We need the wheel body for a robot's drive, on which a rubber tyre 36 mm wide, 126 mm inside and 150 mm outside is moulded. Distances are from the hub's inner face, outward positive. The tyre must lie from −28 to +8 mm. The 20 mm axle has a 6 × 6 × 12 mm key centred at 8 mm and ends at 15.5 mm; a 30 mm washer clamps the hub from outside, against a 28 mm sleeve inside. The fixed drive housing reaches into the wheel: a 110 mm flange from −32 to −24 mm, and a 54 mm nose to −1 mm. The flange is held by six M6 cap screws on a 96 mm circle, which must be reached with the wheel in place. The wheel bears up to 500 N and passes 20 N m at peak. Annual quantity is 400.

Because the housing stands inside the tyre, the body becomes a cup. The rim is 126 mm outside and 116 mm inside, 3 mm clear of the flange all round, and is closed by an 8 mm web at the outer end.

The hub is 40 mm across and 16 mm long, so it runs 8 mm past the web and holds the whole key. At 20 N m the key pushes with 2,000 N on 6 mm of straight flank, 2.5 mm high: 133 MPa, about half the yield of 6061-T6. Over the keyway 7 mm of hub wall remains.

Six 14 mm holes in the web stand over the flange screws, whose heads are 10 mm. A hex key and the screw itself pass through, and 3 mm of web is left to the rim.

Rim and 20.04 mm bore are turned in one set-up, so the tyre runs true to the axle. The keyway is broached afterwards.

The part in CadQuery (millimetres):

```python
"""Wheel. z runs outward; the hub's inner face, from which the brief measures, is at z = 42."""

import cadquery as cq

RIM_D = 126
TYRE_Z = (14, 50)
FLANGE_PCD = 96
WEB_Z = 42
HUB_END_Z = 58
KEY_HOLE_D = 14
WHEEL_KEY = (6, 12, 50)
HUB_D = 40
BORE_D = 20.04
C = 0.5  # lead-in on every edge that stands out


def key_depth(width):
    """Depth of a DIN 6885 keyseat in the shaft."""
    return width / 2 + 0.5


def keyway_top(d, width):
    return d / 2 + width - key_depth(width) + 0.3


rim_r, hub_r, bore_r = RIM_D / 2, HUB_D / 2, BORE_D / 2
recess_r = rim_r - 5

section = [
    # outside
    (rim_r - C, TYRE_Z[0]),
    (rim_r, TYRE_Z[0] + C),
    (rim_r, TYRE_Z[1] - C),
    (rim_r - C, TYRE_Z[1]),
    (hub_r, TYRE_Z[1]),
    (hub_r, HUB_END_Z - C),
    (hub_r - C, HUB_END_Z),
    # inside
    (bore_r + C, HUB_END_Z),
    (bore_r, HUB_END_Z - C),
    (bore_r, WEB_Z + C),
    (bore_r + C, WEB_Z),
    (recess_r, WEB_Z),
    (recess_r, TYRE_Z[0] + C),
    (recess_r + C, TYRE_Z[0]),
]

wheel = cq.Workplane("XZ").polyline(section).close().revolve(360, (0, 0), (0, 1))

keyway = cq.Workplane("XY", origin=(0, 0, WEB_Z)).box(
    keyway_top(20, WHEEL_KEY[0]), WHEEL_KEY[0], HUB_END_Z - WEB_Z, centered=(False, True, False)
)

# a key reaches the drive's screws through these
key_holes = (
    cq.Workplane("XY", origin=(0, 0, WEB_Z))
    .polarArray(FLANGE_PCD / 2, 30, 360, 6)
    .circle(KEY_HOLE_D / 2)
    .extrude(TYRE_Z[1] - WEB_Z)
)

result = wheel.cut(keyway).cut(key_holes)
```
